- Half of a clamp round a drone's arm tube. Each half carries one antenna, pointing straight away from the tube, above or below it.
- Datum: the tube's axis along x; z toward the antenna.
- Tube: 40 mm outside.
- A 1.8 mm coaxial lead leaves the tube through a rubber grommet at its side, y = ±20, z = 0. The grommet's lip is 9 mm across and 1.2 mm proud. The lead must reach the antenna covered.
- Antenna foot: 35.4 mm disc seated at z = 38, with a 6 mm stem 8 mm long below it.
- Radome: bore 36 mm, outside 40 mm, its edge at z = 33; bonded on.
- The two halves are drawn together by two M3 screws at y = ±33.
- Rotor vibration from 27 to 52 Hz; rain, sun, pesticide. The antenna must not turn round the tube.
- 20,000 halves a year.

The lead's route and the upright position can be solved together. Pockets in the clamp's split face drop over the grommets' lips, so the half can only sit square, and the lead passes directly from the grommet into a covered duct. The duct is 2.8 mm wide for the 1.8 mm lead and rises inside a rib at each side, over the tube and into the tower.

The tower is 36 mm across. It ends at z = 38 under the antenna's foot, and a small step at z = 33 stops the radome. It is hollow, which gives the stem and the lead's bend their room and keeps the wall even.

A 3 mm sleeve about 40 mm long grips the tube. Each half stops 0.4 mm short of the middle, so the screws close on the tube before the 5.1 mm lugs can meet. Injection-moulded glass-filled nylon is stiff enough for that grip and doesn't corrode against the tube. The same half fits above and below.

Silicone keeps the rain out. The two halves leave a 0.8 mm gap that opens into the ducts, and the lower tower is a cup 15 mm deep without a drain, so with the gap open water and pesticide would stand on the antenna's foot and cover the lead's joint, 8 mm above it. A bead of neutral-cure silicone, laid once the screws are tight, fills the 0.8 mm gap all round the lugs and the sleeve and closes both ends of the sleeve against the tube. The screws' 3.4 mm holes lead into the same gap, so their heads and nuts are covered with silicone too. Whoever opens the clamp has to cut the silicone away and lay it afresh.

The part in build123d (millimetres):

```python
"""Antenna clamp."""

import math
from build123d import *

DRAFT = 1.5
CLEAR = {3: 3.4, 4: 4.5, 5: 5.5}
TUBE_D = 40
SPLIT = 0.4  # from the middle to each half; silicone fills the gap once the screws are tight
TOWER_D = 36
TOWER_HIGH = 38
CLAMP_LONG = 38
CLAMP_LUG = 33
RADOME_RIM = 33
COAX_HOLE = 6
COAX_DUCT = 28
GROMMET_LIP = (1.5, 1.2)  # past the hole's edge, and thick
CUT, KEEP = Mode.SUBTRACT, Mode.INTERSECT
SIDE = Plane.YZ  # sketches in (y, z), depth along x
FRONT = Plane(origin=(0, 0, 0), x_dir=(1, 0, 0), z_dir=(0, -1, 0))  # sketches in (x, z), depth along -y


def lean(depth, angle=DRAFT):
    return abs(depth) * math.tan(math.radians(angle))


def across_x(half):
    """An outline from its half at x > 0."""
    return [*half, *((-x, y) for x, y in reversed(half) if x)]


def oblong(x0, x1, y0, y1, corner=0):
    if not corner:
        return [(x0, y0), (x1, y0), (x1, y1), (x0, y1)]
    c = corner
    return [(x0 + c, y0), (x1 - c, y0), (x1, y0 + c), (x1, y1 - c), (x1 - c, y1), (x0 + c, y1), (x0, y1 - c), (x0, y0 + c)]


def inset(points, by):
    """The outline with its edges moved inward, by one distance or by one for each edge."""
    edges = list(zip(points, [*points[1:], points[0]]))
    way = math.copysign(1, sum(a[0] * b[1] - a[1] * b[0] for a, b in edges))
    lines = []
    for (a, b), d in zip(edges, by if isinstance(by, list) else [by] * len(edges)):
        nx, ny = (way * v / math.dist(a, b) for v in (a[1] - b[1], b[0] - a[0]))
        lines.append((nx, ny, nx * a[0] + ny * a[1] + d))
    return [((c * q - b * r) / (a * q - b * p), (a * r - c * p) / (a * q - b * p)) for (a, b, c), (p, q, r) in zip([lines[-1], *lines], lines)]


def rim(points, z, on=Plane.XY, radius=0):
    """A closed outline at height z of a plane, its corners rounded to radius."""
    wire = Wire.make_polygon([(x, y, 0) for x, y in points])
    if radius:
        wire = Face(wire).fillet_2d(radius, wire.vertices()).outer_wire()
    return wire.moved(on.location * Pos(0, 0, z))


def stack(*levels, on=Plane.XY):
    """A faceted solid through (height, outline) or (height, outline, corner radius) levels."""
    return Solid.make_loft([rim(level[1], level[0], on, *level[2:]) for level in levels], ruled=True)


def prism(points, z0, z1, draft=0, radius=0, on=Plane.XY):
    """An outline extruded from z0 to z1; with draft it narrows on the way."""
    start = Face(rim(points, z0, on, radius))
    if not draft:
        return Solid.extrude(start, on.z_dir * (z1 - z0))
    if not radius:
        return stack((z0, points), (z1, inset(points, lean(z1 - z0, draft))), on=on)
    return extrude(start, abs(z1 - z0), on.z_dir * (z1 - z0), taper=draft, mode=Mode.PRIVATE).solid()


def turned(profile, on=Plane.XY):
    """A (radius, z) profile revolved about the plane's normal."""
    return Solid.revolve(Face(Wire.make_polygon([(r, 0, z) for r, z in profile])), 360, Axis.Z).moved(on.location)


def pins(places, d, z0, z1, draft=0, on=Plane.XY):
    """Round bosses or holes from z0 to z1, d across at z0; with draft they narrow on the way."""
    tip = d / 2 - math.copysign(lean(z1 - z0, draft), draft)
    return [turned([(0, z0), (d / 2, z0), (tip, z1), (0, z1)]).moved(on.location * Pos(x, y)) for x, y in places]


def half_sleeve(x0, x1, r, slope=2):
    """The upper half of a round sleeve along x, its ends leaning in for draft."""
    with BuildPart() as sleeve:
        add(pins([(0, 0)], 2 * r, x0, x1, on=SIDE))
        add(prism(oblong(x0, x1, -2 * r, 2 * r), SPLIT, r + 1, slope), mode=KEEP)
    return sleeve.part


CLAMP_EAR = 5.5


def coax_duct(grown=0):
    """The lead's way from the tube's sides over its top."""
    edge = across_x([(COAX_DUCT, SPLIT), (COAX_DUCT - 0.3, 12), (19, 25), (0, 25.2)])
    return prism(inset(edge, [-grown] * (len(edge) - 1) + [0]), -1.4 - grown, 1.4 + grown, on=SIDE) & prism(oblong(-1.4 - grown, 1.4 + grown, -40, 40), SPLIT, 30, 0.6)


def grommet_seats():
    """The grommets' lips lie in them, and set the clamp upright."""
    return pins([(0, 0)], COAX_HOLE + 2 * GROMMET_LIP[0], -TUBE_D / 2 - GROMMET_LIP[1], TUBE_D / 2 + GROMMET_LIP[1], on=FRONT)[0]


r = TOWER_D / 2
with BuildPart() as clamp:
    add(half_sleeve(-CLAMP_LONG / 2 - 1, CLAMP_LONG / 2 + 1, TUBE_D / 2 + 3))
    add(turned([(0, 5), (r + 0.7, 5), (r + 0.3, RADOME_RIM), (r, RADOME_RIM), (r - 0.1, TOWER_HIGH), (0, TOWER_HIGH)]))
    add(prism(oblong(-7, 7, -CLAMP_LUG - 4.5, CLAMP_LUG + 4.5), SPLIT, CLAMP_EAR, DRAFT, radius=4))
    add(coax_duct(1.8))
    with BuildPart(mode=CUT):
        add(pins([(0, 0)], TOWER_D - 5, TOWER_HIGH, 10, 1))
        add(pins([(0, 0)], TUBE_D + 6, -r, r, on=SIDE), mode=CUT)
    add([*pins([(0, 0)], TUBE_D, -CLAMP_LONG, CLAMP_LONG, on=SIDE), coax_duct(), grommet_seats()], mode=CUT)
    add(pins([(0, CLAMP_LUG), (0, -CLAMP_LUG)], CLEAR[3], SPLIT, CLAMP_EAR, -1), mode=CUT)

result = clamp.part
```
